- Supports the patient's forearm just behind the wrist ring of a therapy robot.
- Stands on a flat aluminium shelf, 36 mm wide and 6 mm thick, that runs along the forearm. The shelf has two M4 threads on its centreline, 53 mm apart. Datum: the midpoint between them; the shelf ends 33 mm behind it.
- A hook-and-loop strap, 38 mm wide and 1.5 mm thick, must wrap around both forearm and part, crossing beneath it at the datum.
- Forearm: roughly round, up to 90 mm across, in a sleeve or bare.
- Load: 20 N of resting weight; up to 500 N across the forearm, downward or upward, if the patient resists the elbow at peak torque. The shelf may then be rolled up to 60° either way, as it turns with the wrist.
- Skin contact, sweat and wiping. Screw heads must not touch the arm.
- 100 a year, the same for left and right.

A forearm needs a shallow cradle that is easy to lay the arm into; the strap does the holding. The trough has a 45 mm inside radius and 8 mm wall, is 66 mm long, and stops 24 mm above the shelf, so the arm goes in from above. Bare skin bears on the trough's edges with up to 500 N, and the strap bends over the rim. Sharp edges would cut into both, so they are rounded to 1 mm.

Two feet, each 13 mm long and 30 mm wide, lift it off the shelf. Between them is a passage 40 mm wide and 4 mm high, so the strap lies flat underneath without being pinched. At 500 N straight down the feet carry under 1 MPa. The screws are loaded most when the arm pulls upward with the shelf rolled 60°: 433 N sideways, 57 mm above the shelf, and 250 N away from it tip the tray about the feet's edge with 28 Nm. That puts about 1 kN on each screw, or 34 MPa under a 7.6 mm button head. PA12 bears about 45 MPa, so the feet hold, with little to spare. The side of the trough sets the wall's thickness. When the arm presses downward at the same roll, 433 N outward and 250 N toward the shelf can bear on one rim, 16 mm out from the feet's edge and 14 mm above the root of the wall there. That bends the 8 mm wall with 10 Nm, or 36 MPa even if only the 26 mm of its length over the feet carry it. A 3 mm wall would bear 90 MPa even over its full 66 mm length, and a 6 mm wall 60 MPa over the feet. The passage is still more than twice as high as the 1.5 mm strap.

The screws go down through the feet. Their heads sit in 8.5 mm wells that end 2.5 mm above the shelf, well below the skin. Left open, the wells would collect sweat where no cloth reaches, so a soft rubber plug, 9 mm across and 7 mm long, is pressed in over each button head, flush with the trough. The wells' mouths stay square, so that no groove is left round the plugs.

Trough, feet and wells form one piece in sintered PA12, with no tooling for 100 a year. It is dyed black rather than painted, so no coating can wear off under the strap. Dye alone leaves the sintered surface rough and slightly porous, so it would hold sweat and not wipe clean: the tray is also vapour-smoothed.

The model, in CadQuery:

```python
"""Forearm tray. A trough along X on two feet, between which the strap passes under it."""

import cadquery as cq

SIDES = (-1, 1)
CLEARANCE = {2.5: 2.9, 3: 3.4, 4: 4.5, 5: 5.5, 6: 6.6, 8: 9, 10: 11}
SHELL = 2.5
SHELF_W = 36
TRAY_R = 45
TRAY_L = 66
TRAY_H = 24
TRAY_WALL = 8
TRAY_EDGE_R = 1
TRAY_FLOOR = 12
TRAY_SCREWS = [(-26.5, 0), (26.5, 0)]
TRAY_STRAP_W = 38
UP = (True, True, False)

foot_in, foot_out = TRAY_STRAP_W / 2 + 1, TRAY_L / 2
feet = (
    cq.Workplane("XY")
    .pushPoints([(side * (foot_in + foot_out) / 2, 0) for side in SIDES])
    .box(foot_out - foot_in, SHELF_W - 6, TRAY_H / 2, centered=UP)
)

axis = cq.Workplane("YZ", origin=(-TRAY_L / 2, 0, TRAY_R + TRAY_FLOOR))
above = cq.Workplane("XY", origin=(0, 0, TRAY_H)).box(2 * TRAY_L, 4 * TRAY_R, 4 * TRAY_R, centered=UP)

tray = (
    axis.circle(TRAY_R + TRAY_WALL).extrude(TRAY_L)
    .union(feet)
    .cut(axis.circle(TRAY_R).extrude(TRAY_L, combine=False))
    .cut(above)
)
# the trough's edges, not those of the feet
tray = tray.edges().filter(lambda e: e.Center().z > TRAY_FLOOR - 1).fillet(TRAY_EDGE_R)

# a soft rubber plug closes each well
result = (
    tray.copyWorkplane(cq.Workplane("XY", origin=(0, 0, TRAY_H)))
    .pushPoints(TRAY_SCREWS)
    .cboreHole(CLEARANCE[4], 8.5, TRAY_H - SHELL)
)
```
